Three of these leaves sit side by side on one sextant, 1,800 a year, each swinging a round filter glass, 22 mm across and 1.2 mm thick, into or out of a light beam. All turn on a 3.96 mm pin with 0.8 mm spacers between them; seen along the pin, the beam's centre passes 14 to 16 mm beside the hinge, depending on the leaf, and 18.5 mm above it, and a fixed 2.5 mm stop pin stands 5.5 mm straight below the hinge. Each leaf must stop in the beam and again after swinging about 155° over the top, leave at least 18 mm of clear opening, and take a 20 N push at its tip against either stop, in salt air.

The leaf must hold its glass at one exact place, so the stops belong in the leaf itself. It is cut from 2 mm brass sheet by laser, and the glass seat is then milled. The hinge hole has only 0.04 mm of play on its pin, closer than a laser holds, so it is cut small and reamed to 4 mm.

The glass sits 23.5 mm from the hinge, at 50° when in the beam, within about 1 mm of the beam's centre. The 26.5 mm square is turned by the same 50°, so it stands upright in use. A seat 1.2 mm deep takes the glass flush on a 0.8 mm ledge and leaves 20.4 mm clear.

A notch in the 12 mm hub meets the stop pin at both ends of the swing. It leaves 2 mm of brass round the 4 mm hinge hole. A 20 N push at the tip, 42 mm out, puts about 150 N on the pin. Where the arm leaves the hub it is 7.6 mm wide, and the stress there is 20 x 37/(2 x 7.6²/6) = 38 MPa.

The part in FreeCAD (millimetres):

```python
"""Index shade. In the beam its square stands upright."""

from math import asin, cos, degrees, radians, sin

import FreeCAD as App
import Part
from FreeCAD import Vector

PIN_D = 4
INDEX_HINGE = (-34.5, -7.5), 236, (50, 205)
STOP_D = 2.5
STOP_R = 5.5
LEAF_HUB = 6
LEAF_CORE = 4
SQUARE, SQUARE_REACH, SQUARE_T, SQUARE_GLASS = 26.5, 23.5, 2, 22
TINT_T, TINT_LEDGE = 1.2, 0.8


def sector(inner, outer, start, end):
    def at(r, angle):
        return Vector(r * cos(radians(angle - 90)), r * sin(radians(angle - 90)), 0)

    middle = (start + end) / 2
    edges = [
        Part.Arc(at(inner, start), at(inner, middle), at(inner, end)).toShape(),
        Part.LineSegment(at(inner, end), at(outer, end)).toShape(),
        Part.Arc(at(outer, end), at(outer, middle), at(outer, start)).toShape(),
        Part.LineSegment(at(outer, start), at(inner, start)).toShape(),
    ]
    return Part.Face(Part.Wire(edges))


reach = SQUARE_REACH
thickness = SQUARE_T
glass = SQUARE_GLASS
swing = INDEX_HINGE[2]
blade = Part.makeBox(SQUARE, SQUARE, thickness, Vector(-SQUARE / 2, -SQUARE / 2, 0))
blade = blade.makeFillet(1.5, [e for e in blade.Edges if e.BoundBox.ZLength > thickness / 2])
blade.rotate(Vector(0, 0, 0), Vector(0, 0, 1), -swing[0])
blade.translate(Vector(reach, 0, 0))

room = degrees(asin(STOP_D / 2 / STOP_R))
arm = Part.Face(
    Part.makePolygon(
        [
            Vector(0, -3, 0),
            Vector(reach, -7, 0),
            Vector(reach, 7, 0),
            Vector(0, 3, 0),
            Vector(0, -3, 0),
        ]
    )
).extrude(Vector(0, 0, thickness))
leaf = Part.makeCylinder(LEAF_HUB, thickness).multiFuse([arm, blade]).removeSplitter()
leaf = leaf.cut(
    sector(LEAF_CORE, LEAF_HUB + 0.1, -swing[1] - room, -swing[0] + room).extrude(
        Vector(0, 0, thickness)
    )
)

pin_hole = Part.makeCylinder(PIN_D / 2, thickness)
window = Part.makeCylinder(glass / 2 - TINT_LEDGE, thickness, Vector(reach, 0, 0))
tint_seat = Part.makeCylinder((glass + 0.1) / 2, TINT_T, Vector(reach, 0, thickness - TINT_T))
leaf = leaf.cut(pin_hole).cut(window).cut(tint_seat)

result = leaf.removeSplitter()
Part.show(result)
```
